This slat belongs to the wall-side layer of a folding coat rack and links three pivots, 0, 175 and 350 mm along its middle line.

At each pivot it turns on the plain shank of a 4 mm screw, driven from the wall side. The screw's 90° countersunk head is 8 mm wide and must lie 0 to 0.5 mm below the slat's back. The shank is plain for 8.3 mm from the top of the head. A 9 mm spring washer presses on the front face with up to 470 N.

On half of the slats, a flat steel hanger covers one end pivot. The screw head then sits in the hanger and dips 0.6 mm into the slat, 5.2 mm wide at its back.

Room: 22 mm wide, and 18 mm beyond the end pivots. Worst load: 13.3 N m at the middle pivot, in the slat's plane. Heated halls, damp coats. We need 100,000 a year, cheaply.

Three pivots on one line, and a bending load at the middle one, call for a plain straight bar. I use laminated bamboo with the grain lengthwise, 20 by 7.5 mm. The thickness keeps the whole bore on the screw's plain shank where the head seats in the slat.

Each hole is 4.3 mm, giving 0.3 mm of running clearance. Its 90° countersink opens to 8.6 mm, which puts an 8 mm head 0.3 mm below the back. It also clears the head where a hanger lifts it. Below the cone, 5.35 mm of straight bore remains.

Even if the hole were 8.6 mm wide right through, 13.3 N m would give under 30 MPa, against about 85 MPa for the material.

The ends are half round and reach 15 mm beyond the pivots. All outer edges have a 1 mm radius. The stock is moulded to section, then drilled and countersunk from one side and one zero, so the pitch stays equal. Varnish keeps damp out.

CAD program (FreeCAD, mm):

```python
"""Long rear slat."""

import math

import FreeCAD as App
import Part
from FreeCAD import Vector

SCREW_D = 4
HEAD_D, SINK_ANGLE, SUNK = 2 * SCREW_D, 90, 0.3  # the heads stay off the wall
SINK_D = HEAD_D + 2 * SUNK
PITCH = 175
SLAT_W, SLAT_T, EDGE_R = 20, 7.5, 1
OVERHANG = 15  # from the end pivot to the slat's tip
LONG = 3
PIVOT_HOLE, MORTISE_D = SCREW_D + 0.3, 9.5  # through the rear and the front slats
pivots = LONG
rear = True

span = (pivots - 1) * PITCH
r = SLAT_W / 2
left, right = -OVERHANG, span + OVERHANG
outline = Part.Wire([
    Part.LineSegment(Vector(left + r, -r, 0), Vector(right - r, -r, 0)).toShape(),
    Part.Arc(Vector(right - r, -r, 0), Vector(right, 0, 0), Vector(right - r, r, 0)).toShape(),
    Part.LineSegment(Vector(right - r, r, 0), Vector(left + r, r, 0)).toShape(),
    Part.Arc(Vector(left + r, r, 0), Vector(left, 0, 0), Vector(left + r, -r, 0)).toShape(),
])
body = Part.Face(outline).extrude(Vector(0, 0, -SLAT_T))
rims = [e for e in body.Edges if e.BoundBox.ZLength < SLAT_T / 2]
body = body.makeFillet(EDGE_R, rims)

hole_d = PIVOT_HOLE if rear else MORTISE_D
sink_depth = SINK_D / 2 / math.tan(math.radians(SINK_ANGLE / 2))
for i in range(pivots):
    x = i * PITCH
    body = body.cut(Part.makeCylinder(hole_d / 2, SLAT_T + 2, Vector(x, 0, -SLAT_T - 1)))
    if rear:
        body = body.cut(Part.makeCone(0, SINK_D / 2, sink_depth, Vector(x, 0, -sink_depth)))

result = body
Part.show(result)
```
